Fingers must be kept off the coil and the soldered joints on the terminal side of a mains transformer, while five 6.35 x 0.81 mm blades, wide in y, reach through to z = 32.5 mm with at least 7.9 mm clear. From the core's centre, the blades stand at (x, y) = (-14.4, 14.4), (-14.4, -4.8), (-14.4, -14.4) and (14.4, ±14.4) mm; the joints reach z = 22.5 mm, the terminal rails x = ±15.7 mm and the coils' insulation y = ±18.95 mm, and the core's face lies at z = 8 mm, give or take its stack. The coil former offers ledges at z = 9.3 mm, 33.2 mm long in y, ribs at x = ±16 mm, and barbs 2.2 mm wide at y = ±13.4 mm that reach x = ±16.7 mm with their backs at z = 13.05 mm and ramps to 17 mm; 200,000 are needed a year.

A shell that snaps on needs a springy, flame-retardant insulator: nylon, moulded with an even 0.8 mm wall. It is 33.6 x 40.6 mm and 15.3 mm deep. Its roof ends at z = 23.5 mm, 0.2 mm above the joints inside, and leaves 9 mm of blade clear.

At the rim it is 32 mm wide inside, so its side walls bear on the ribs. They spring out about 0.75 mm to pass the barbs, which then enter four windows with 0.25 mm of play behind them.

The side walls are cut back 1.1 mm and stand on the ledges. The other two walls stop at z = 8.2 mm, off the core, so a stack up to 0.2 mm proud does not upset the latch.

Each slot leaves 0.15 mm round its blade at the outer face and widens inward at 30 degrees, so that five blades find their way in together.

The part in build123d (millimetres):

```python
"""Terminal cover. Here z = 0 is its rim, which lies at z = 8.2 mm from the core's centre."""

from build123d import *

FLARE = 30
LATCH_PITCH = 26.8                                            # of the barbs, along y
LUG_T = 1.1
BARB_W = 2.2
BARB_FROM = 4.6
BARB_TO = 8.8
TAB_W = 6.35
TAB_T = 0.81
TAB_X, TAB_PITCH = 14.4, 9.6
OUTER, INNER = 1.5 * TAB_PITCH, 0.5 * TAB_PITCH
TABS = [(-TAB_X, OUTER),              # common
        (-TAB_X, -INNER),             # 230 V, capped while it is not in use
        (-TAB_X, -OUTER),             # 265 V
        (TAB_X, -OUTER),              # 24 V
        (TAB_X, OUTER)]               # 24 V return
COVER_W, COVER_H, COVER_D, COVER_R, COVER_DRAFT = 33.6, 40.6, 15.3, 1.1, 0.6
COVER_WALL = 0.8
RELIEF_L, RELIEF_SLOPE = 38.2, 80                             # where the side walls are cut back for the ledges
LATCH_PLAY, CORNER_R = 0.2, 0.2                               # beside each barb
SLOT_PLAY = 0.15                                              # round each blade


def latch_windows():
    with BuildPart() as windows:
        with BuildSketch(Plane.YZ.offset(COVER_W / 2), Plane.YZ.offset(-COVER_W / 2)):
            with Locations((0, (BARB_FROM + BARB_TO) / 2)), GridLocations(LATCH_PITCH, 0, 2, 1):
                RectangleRounded(BARB_W + 2 * LATCH_PLAY, BARB_TO - BARB_FROM, CORNER_R)
        extrude(amount=2 * COVER_WALL, both=True)
    return windows.part


def lug_relief():
    with BuildPart() as relief:
        with BuildSketch(Plane.YZ) as notch:
            Trapezoid(RELIEF_L, LUG_T, RELIEF_SLOPE, align=(Align.CENTER, Align.MIN))
            fillet(notch.vertices().group_by(Axis.Y)[-1], CORNER_R)
        extrude(amount=COVER_W, both=True)
    return relief.part


def tab_slots():
    with BuildPart() as slots:  # funnels that find the blades, and steady them against a side push
        with BuildSketch(Plane.XY.offset(COVER_D)):
            with Locations(TABS):
                RectangleRounded(TAB_T + 2 * SLOT_PLAY, TAB_W + 2 * SLOT_PLAY, CORNER_R)
        extrude(amount=-COVER_WALL, taper=-FLARE)
    return slots.part


def make_front_cover():
    with BuildPart() as cover:
        with BuildSketch():
            Rectangle(COVER_W, COVER_H)
        extrude(amount=COVER_D, taper=COVER_DRAFT)
        rim = cover.edges().group_by(Axis.Z)[0]
        fillet([edge for edge in cover.edges() if edge not in rim], COVER_R)
        offset(amount=-COVER_WALL, openings=cover.faces().sort_by(Axis.Z)[0])
        add([lug_relief(), latch_windows()], mode=Mode.SUBTRACT)
    return cover.part


with BuildPart() as cover:  # the same shell, with a slot for each blade
    add(make_front_cover())
    add(tab_slots(), mode=Mode.SUBTRACT)

result = cover.part
```
